Join the bottom of a condenser to the filter drier of an R134a circuit. The line carries warm liquid at up to 19 bar.

Datum is the mouth of the condenser's lowest tube, which opens to the right (x right, y back, z up). The drier stands upright; its mouth opens upwards at x -33, y -107, z 101. Both mouths are copper, 6.2 mm in bore, and take 8 mm of tube.

Above your starting point, the condenser's return bends stick out to x 24. Its shroud has its right side at x -12 and reaches forward to y -43. The fan's frame stands in front of that, from y -43 to -93, with its right edge at x -28, between z 30 and 180. To the right is a round guard of 205 mm radius about x 177, y -189. The 6 mm pipe to the condenser's top tube crosses overhead at z 210. Yearly need: 800.

Neither mouth faces the other, and the drier's opens upwards, so the pipe must climb above it and come down into it. It leaves the condenser to the right and rises at x 35, which clears the return bends by about 8 mm. At z 190 it crosses straight to a point over the drier and drops in.

A straight crossing needs only three bends. It stays 13 mm from the guard, but a lower one, at z 146 say, passes the edge of the fan's frame with only about 0.6 mm. That is too tight: a bent tube easily comes out a millimetre off, and a touching pipe would rattle and wear. So the pipe crosses above the frame, at z 190, where it clears the frame by about 7 mm and the pipe overhead by 14 mm. Both gaps are still to be checked when the pipe is brazed.

Soft copper tube, 6 mm outside with a 1 mm wall, fits the mouths with 0.1 mm all round for brazing. At 19 bar its wall sees about 4 MPa. One bend radius of 18 mm serves throughout, and leaves a straight end at each joint.

The part in CadQuery (millimetres):

```python
"""Liquid pipe, placed as in the whole machine: the brief's datum lies at x -88.8, y 551, z 54."""

import cadquery as cq

CX, CY = 88, 362
BOWL_R = 182
BOWL_T = 1
PIPE_D = 8
LINE_D = 6
LINE_WALL = 1
PIPE_BEND = 18
SOCKET = 8
COIL_R = BOWL_R + BOWL_T + PIPE_D / 2
COIL_INLET_Z = 85
COIL_LEAD = 12  # straight end of the evaporator's coil, which here only helps to place the drier
COIL_END = PIPE_BEND + COIL_LEAD
COIL_INLET = (CX - COIL_R, CY + COIL_END)
FIN_X = -281
FIN_Y = 551
FIN_T = 0.2
FIN_PITCH = 2
FINS = 90
FIN_L = (FINS - 1) * FIN_PITCH + FIN_T
ROW_PITCH, ROWS, CONDENSER_Z = 30, 8, 159
ROW_Z = [CONDENSER_Z + (i - (ROWS - 1) / 2) * ROW_PITCH for i in range(ROWS)]
TUBE_END_X = FIN_X + FIN_L + 14
CAPILLARY_R = 20
CAPILLARY_PITCH = 2.8
CAPILLARY_WRAP = 8 * 360
CAPILLARY_RUN = 12
DRIER_L = 70
DRIER = (COIL_INLET[0] - CAPILLARY_PITCH * CAPILLARY_WRAP / 360, COIL_INLET[1] + 2 * CAPILLARY_R + CAPILLARY_RUN, COIL_INLET_Z)
LIQUID_PATH = [(TUBE_END_X - SOCKET, FIN_Y, ROW_Z[0]), (-54, FIN_Y, ROW_Z[0]), (-54, FIN_Y, 244), (*DRIER[:2], 244), (*DRIER[:2], DRIER[2] + DRIER_L - SOCKET)]  # crosses above the fan's frame, which ends at z 234

path = cq.Wire.makePolygon([cq.Vector(*p) for p in LIQUID_PATH]).fillet(PIPE_BEND)
tube = (
    cq.Workplane("YZ", origin=LIQUID_PATH[0])
    .circle(LINE_D / 2)
    .circle(LINE_D / 2 - LINE_WALL)
    .sweep(cq.Workplane(obj=path))
)

result = tube
```
